A cushion carrier turns on the chest link of a wearable frame, and something has to hold it there from behind a slotted plate. That is this part.

Take the plate's rear face as datum, with the turning centre as origin. The plate is 1.5 mm thick; its slot is 6.5 mm wide on a 31 mm radius. Behind it the link has a groove on the same radius, 13 mm wide and 3.5 mm deep. In front, the plastic carrier has three 6.3 mm blind holes on that radius, at -38°, 0 and +38°, with floors 6.9 mm in front of the datum. M3 countersunk screws come through those floors from the front and reach 5.9 mm past them.

The part slides 20° each way with the carrier, and must not clamp the plate. Straps can tug the carrier off the link with 100 N. Nobody can hold it from behind when the screws go in. 500 a year.

Three loose studs would spin as their screws are driven, with no way to hold them. So I put all three on one curved bar, which the slot and groove keep in line.

The bar follows the 31 mm radius, 10 mm wide and 2.5 mm thick. It overlaps the slot by 1.75 mm a side, which takes the 100 N tug, and has 1.5 mm of room each side in the groove. Each stud is 6 mm in diameter and 7 mm long. It bottoms in the carrier 6.9 mm from the datum, so the bar stands 0.1 mm clear of the plate: the screws tighten stud against carrier, and the slide stays free.

Each stud is tapped M3 right through, so a screw can't jam at the bottom of a blind thread. It is milled from brass C360, which taps cleanly and slides well on the plate. At 500 a year, milling from bar needs no tool.

The part in FreeCAD (millimetres):

```python
"""Stud bar. z = 0 is the bar's face toward the plate, 0.1 behind the plate's rear face; the studs point to the front, along -z."""

import math
import FreeCAD as App
import Part
from FreeCAD import Vector

STUD_CIRCLE = 31
STUD_STEP = 38
STUD_D, STUD_L, STUD_BAR_W, STUD_BAR_T = 6, 7, 10, 2.5  # three studs on one curved bar, so that none can spin


def sin(a):
    return math.sin(math.radians(a))


def cos(a):
    return math.cos(math.radians(a))


def polar(r, angle, along=0):
    """The point r out at that angle, and along further to the left."""
    return Vector(r * cos(angle) - along * sin(angle), r * sin(angle) + along * cos(angle), 0)


STUDS = [polar(STUD_CIRCLE, i * STUD_STEP) for i in (-1, 0, 1)]


def stud_bar_outline():
    half = STUD_BAR_W / 2
    inner, outer = STUD_CIRCLE - half, STUD_CIRCLE + half
    arcs = [
        Part.Arc(polar(outer, -STUD_STEP), polar(outer, 0), polar(outer, STUD_STEP)),
        Part.Arc(polar(outer, STUD_STEP), polar(STUD_CIRCLE, STUD_STEP, half), polar(inner, STUD_STEP)),
        Part.Arc(polar(inner, STUD_STEP), polar(inner, 0), polar(inner, -STUD_STEP)),
        Part.Arc(polar(inner, -STUD_STEP), polar(STUD_CIRCLE, -STUD_STEP, -half), polar(outer, -STUD_STEP)),
    ]
    return Part.Face(Part.Wire([arc.toShape() for arc in arcs]))


bar = stud_bar_outline().extrude(Vector(0, 0, STUD_BAR_T))
studs = [Part.makeCylinder(STUD_D / 2, STUD_L, p - Vector(0, 0, STUD_L)) for p in STUDS]
bar = bar.multiFuse(studs).removeSplitter()
for p in STUDS:
    bar = bar.cut(Part.makeCylinder(1.5, STUD_L + STUD_BAR_T + 2, p - Vector(0, 0, STUD_L + 1)))

result = bar
Part.show(result)
```
